A thin mast on our spraying drone holds the satellite receiver 375 mm above the hub. The hub's upper plate is only 1.5 mm thick and would buckle if someone knocked the mast. Design the part under that plate which fastens the mast's base and brings in the lower plate too.

Datum is the underside of the upper plate, on the mast's axis. The base has an M12 × 1 stud that reaches 8.5 mm below it. The lower plate's inner face is 54 mm down. An M3 screw comes up through that plate on the same axis and reaches 6.5 mm in.

Keep within 15 mm of the axis, because cables and a wall panel are near. Allow for a hand's knock of 30 N sideways at the receiver. The space is sealed but may be damp. One per machine, 60 a year.

A knock of 30 N at 375 mm is 11 N m. Spread over the 54 mm between the plates, it becomes about 210 N sideways at the lower plate and, with the knock itself added, 240 N at the upper, which thin sheet carries well in its own plane. So the part is a long nut that fills the whole gap.

The upper end is a collar, 18 mm across and 16 mm high, with an M12 × 1 thread 10 mm deep. It leaves 3 mm of wall and a broad face against the plate. Below the thread the bore runs on for 3 mm at 11 mm diameter.

The collar then tapers to a 10 mm shank, which saves weight. The shank is most loaded at its top, 32 mm above the lower plate: 210 × 32 = 6.7 N m, or 68 MPa in 6061-T6. An M3 thread in the lower end, 9 mm deep, takes the screw with room to spare. It is turned from bar and anodised.

If the foot were round all over, no spanner could tighten it on the stud. So it has two flats, 8 mm across, milled on the lowest 10 mm of the shank, where a knock bends it least.

The model, in CadQuery:

```python
"""Mast foot. A long nut for the mast base; it leads a knock on the mast into both hub plates."""

import cadquery as cq

PITCH = {3: 0.5, 4: 0.7, 5: 0.8, 6: 1}
HUB_GAP = 54
SPACER_THREAD = 9
BASE_STUD = (12, 10)
FOOT_COLLAR, FOOT_SHANK, FOOT_THREAD = (18, 16), 10, 10  # the mast foot
FOOT_FLATS = (8, 10)  # width across the flats, and their height


def turned(profile):
    """A body of revolution about z from (radius, z) corners."""
    return cq.Workplane("XZ").polyline(profile).close().revolve(360, (0, 0, 0), (0, 1, 0))


def tapped_hole(d, depth):
    """The room of a blind thread below z = 0, with the tap drill three pitches deeper."""
    core, floor = (d - PITCH[d]) / 2, -depth - 3 * PITCH[d]
    return turned([(0, 0), (d / 2, 0), (d / 2, -depth), (core, -depth), (core, floor), (0, floor - 0.6 * core)])


(collar, height), stud = FOOT_COLLAR, BASE_STUD[0] / 2
part = turned([(0, -FOOT_THREAD - 3), (stud - 0.5, -FOOT_THREAD - 3), (stud - 0.5, -FOOT_THREAD), (stud, -FOOT_THREAD), (stud, 0),
               (collar / 2, 0), (collar / 2, -height), (FOOT_SHANK / 2, -height - 6), (FOOT_SHANK / 2, -HUB_GAP), (0, -HUB_GAP)])
part = part.cut(tapped_hole(3, SPACER_THREAD).rotate((0, 0, 0), (1, 0, 0), 180).translate((0, 0, -HUB_GAP)))

# two flats at the shank's lower end, for a spanner
flats = (
    cq.Workplane("XY")
    .workplane(offset=-HUB_GAP)
    .rarray(1, FOOT_FLATS[0] + FOOT_SHANK, 1, 2)
    .rect(2 * FOOT_SHANK, FOOT_SHANK)
    .extrude(FOOT_FLATS[1])
)

result = part.cut(flats)
```
